Behind an X-ray detector on a robot hangs a square sheet that stops the beam, and it needs a carrier. The sheet is 604 mm square, 3.5 mm thick, of lead on steel, and weighs 12.6 kg. It must lie flat on the carrier and is held by eight M6 screws from its far side, at ±150 and ±272 mm both ways from its centre, which is our datum. The carrier itself is screwed to the ends of two upright plates, 12 mm thick, with their middles 82 mm left and right of the centre. Each has two M6 threads, 56 mm above the centre and 24 mm below. The robot can jerk everything with 3 g. The carrier sits over a metre out from the wrist, so each kilogram counts. One per imaging frame, ordered in small lots, at most 1,000 a year.

The screw points lie on the sheet's two diagonals, so the carrier is a cross: a hub 200 mm square over the two plates, and four arms 44 mm wide out to the corners. It weighs about 3.5 kg; a full 580 mm square of that thickness would weigh 13.6.

At 3 g the sheet pulls with 12.6 × 29.4 = 370 N. A quarter of that at an arm's end, 265 mm from where the arm's edges leave the hub, gives 15 MPa and 0.7 mm of bending, which 6061-T6 takes easily.

The thickness, 15 mm, comes from the sheet lying flat. The four screws into the plates must disappear, so their heads sit in 11 mm counterbores 7 mm deep, with 8 mm left under them. The sheet's eight M6 threads go right through.

A flat outline needs no mould, so laser cutting suits small lots. Counterbores and threads follow on the mill and in a jig.

The model, in build123d:

```python
"""Shield spider. x runs left and right, y up, z toward the sheet, whose centre lies at x = 0, y = -556."""

import math
from typing import NamedTuple
from build123d import *

X, Y, Z = Vector(1, 0, 0), Vector(0, 1, 0), Vector(0, 0, 1)
LEAD = 0.5  # lead-in chamfers
PITCH = {3: 0.5, 4: 0.7, 5: 0.8, 6: 1, 8: 1.25, 10: 1.5, 12: 1.75, 16: 2, 20: 2.5, 24: 3}
CLEAR = {3: 3.4, 4: 4.5, 5: 5.5, 6: 6.6, 8: 9, 10: 11, 12: 13.5, 16: 17.5, 20: 22, 24: 26}
CAP = {3: (5.5, 2.5), 4: (7, 3), 5: (8.5, 4), 6: (10, 5), 8: (13, 6), 10: (16, 8), 12: (18, 10), 16: (24, 14)}  # ISO 4762: head, socket


class Holes(NamedTuple):
    """Like holes in one face, whose z points out of the metal. kind: drill, ream or tap; seat: a counterbore's diameter and depth."""

    face: Plane
    spots: list
    d: float
    depth: float
    kind: str = "drill"
    through: bool = False
    seat: tuple = (0, 0)
    fine: float = 0

    @property
    def pitch(self):
        return self.fine or PITCH[self.d]

    @property
    def core(self):
        return round((self.d - self.pitch) * 10 + 0.01) / 10

    @property
    def drilled(self):
        return self.depth + 3 * self.pitch * (self.kind == "tap" and not self.through)


def corners(u, v, about=(0, 0)):
    return [(about[0] + a * u, about[1] + b * v) for a, b in ((1, 1), (-1, 1), (-1, -1), (1, -1))]


def facing(way, at=(0, 0, 0), along=None):
    """The plane at a point that looks along way. On those that look along x, u is y; on the others u is x."""
    way = Vector(way)
    return Plane(Vector(at), along or (Y if abs(way.X) > 0.9 else X), way)


def up(z):
    return facing(Z, (0, 0, z))


def tapped(face, spots, m, depth, through=False):
    return Holes(face, spots, m, depth, "tap", through)


def passing(face, spots, m, depth, sunk=0):
    """Clearance holes for screws, with their heads sunk so far."""
    return Holes(face, spots, CLEAR[m], depth, through=True, seat=(CAP[m][0] + 1 + (m > 8), sunk) if sunk else (0, 0))


FRAME_T, FRAME_Y = 12, 100  # thickness of the upright plates, and of a frame outside each; the frames' outer faces from the middle
ARM_ENDS = [(s * (FRAME_Y - FRAME_T * 1.5), z) for s in (1, -1) for z in (-500, -580)]
SHIELD = 604
SHIELD_Z = -556
SPIDER_T = 15
SPIDER_HUB = 200
SPIDER_ARM = 44
SHIELD_SPOTS = corners(272, 272, (0, SHIELD_Z)) + corners(150, 150, (0, SHIELD_Z))


def spun(profile, at=Plane.XY, rounded=(), radius=0):
    """A profile of (radius, z) turned about the plane's z, with the corners of these numbers rounded."""
    face = Face(Wire.make_polygon([(r, 0, z) for r, z in profile]))
    if rounded:
        face = face.fillet_2d(radius, [v for v in face.vertices() if any(math.dist((v.X, v.Z), profile[k]) < 1e-6 for k in rounded)])
    return Solid.revolve(at * face, 360, Axis(at.origin, at.z_dir))


def cut(*tools):
    add(list(tools), mode=Mode.SUBTRACT)


def hole(h):
    """One hole of a set as a profile; a through hole runs on past the far face."""
    r, far = h.d / 2, h.depth + 3 * h.through * (h.seat[1] >= 0)
    mouth = [(h.seat[0] / 2, 2), (h.seat[0] / 2, -h.seat[1]), (r, -h.seat[1])] if h.seat[0] else [(r + LEAD, 0), (r, -LEAD)] if h.kind == "ream" else [(r, 0)]
    floor = [(r, -h.depth), (h.core / 2, -h.depth), (h.core / 2, -h.drilled)] if h.kind == "tap" and not h.through else [(r, -far)]
    return [(0, mouth[0][1]), *mouth, *floor, (0, floor[-1][1])]


def holes(*sets):
    return [spun(hole(h), h.face.shift_origin(h.face.from_local_coords(spot))) for h in sets for spot in h.spots]


def drill(*sets):
    for h in sets:
        cut(*holes(h))


def plate(face, thickness, *sets):
    with BuildPart() as part:
        extrude(face, thickness, dir=Z)
        drill(*sets)
    return part.part


SPIDER_HOLES = [passing(up(SPIDER_T), ARM_ENDS, 6, SPIDER_T, 7), tapped(up(SPIDER_T), SHIELD_SPOTS, 6, SPIDER_T, True)]


def shield_spider_outline():
    with BuildSketch() as spider:
        with Locations((0, SHIELD_Z)):
            Rectangle(SPIDER_HUB, SPIDER_HUB)
            for angle in (45, 135):
                Rectangle(SHIELD * 1.5, SPIDER_ARM, rotation=angle)
            Rectangle(SHIELD - 24, SHIELD - 24, mode=Mode.INTERSECT)
        fillet(spider.vertices(), 5)
    return spider.sketch.face()


result = plate(shield_spider_outline(), SPIDER_T, *SPIDER_HOLES)
```
